Operators set a gas flow by turning a needle valve with gloved fingers while they watch a scale just above it. I need the knob, 400 a year for 200 machines.

Take the front face of the valve's 14 mm bonnet as datum, with the valve just shut. The needle's stem is 3.96 mm in diameter and ends 10 mm in front of that face. From 2 mm outward it has a flat, 0.5 mm deep. The needle moves 0.5 mm for each turn: up to one turn further in, and five turns out. The knob must never touch the bonnet.

The scale's lowest mark is 16 mm above the stem's axis and has to stay in sight. Nothing should catch a glove. The knob must come off, because the needle is taken out for cleaning. It lives in a clean room-temperature laboratory and is wiped with isopropanol.

The scale limits the diameter. At 19 mm the rim stays 6.5 mm below the lowest mark. The grip in gloves is to be tested.

The knob's back stands 1 mm off the bonnet when the valve just shuts, so 0.5 mm is left after the last turn inward. A blind 4 mm bore, 9 mm deep, takes the stem up to its end. With 2.5 mm of metal in front of it and a shallow dish of 0.5 mm, the length comes to 12 mm.

An M3 set screw, 4.5 mm from the back, presses on the stem's flat. It drives the needle without relying on friction, and lets the knob come off. A screw 4 mm long ends 4 mm below the rim, where a glove can't catch on it. The front edge has a 1 mm chamfer. Left sharp, the rim's back edge, the edge of the dish and the mouth of the screw's hole could catch a glove too. The first two have a 0.3 mm chamfer; the hole is countersunk to 4 mm, which on the curved rim takes 0.3 to 0.5 mm off its edge.

Aluminium 6061 is turned from bar and anodised dark, which stands up to wiping. Turning suits a plain round part in this number; a mould wouldn't pay.

The part in CadQuery (millimetres):

```python
"""Flow knob. Its back is at z = 0, 1 mm in front of the bonnet's face when the valve just shuts; z points outward."""

import cadquery as cq

NEEDLE_STEM = 4
FLOW_KNOB_D = 19
FLOW_KNOB_L = 12
FLOW_KNOB_DISH = (10, 0.5)
FLOW_KNOB_BORE, FLOW_KNOB_SCREW = 9, 4.5
FLOW_KNOB_SINK = 4  # across the countersink of the screw's hole
EDGE = 0.3  # broken edges, for gloves

knob = (
    cq.Workplane("XY")
    .circle(FLOW_KNOB_D / 2)
    .extrude(FLOW_KNOB_L)
    .faces(">Z")
    .edges()
    .chamfer(1)
    .faces("<Z")
    .edges()
    .chamfer(EDGE)
    .faces(">Z")
    .workplane()
    .hole(*FLOW_KNOB_DISH)
    .faces(">Z")
    .edges(cq.selectors.RadiusNthSelector(0))  # the edge of the dish
    .chamfer(EDGE)
    .faces("<Z")
    .workplane()
    .hole(NEEDLE_STEM, FLOW_KNOB_BORE)
)

screw_hole = (
    cq.Workplane("XZ", origin=(0, 0, FLOW_KNOB_SCREW))
    .circle(3 / 2)
    .extrude(FLOW_KNOB_D / 2)
)

# A 90 degree cone that starts 1 mm outside the rim
screw_sink = cq.Solid.makeCone(
    FLOW_KNOB_SINK / 2 + 1,
    0,
    FLOW_KNOB_SINK / 2 + 1,
    cq.Vector(0, -FLOW_KNOB_D / 2 - 1, FLOW_KNOB_SCREW),
    cq.Vector(0, 1, 0),
)

result = knob.cut(screw_hole).cut(screw_sink)
```
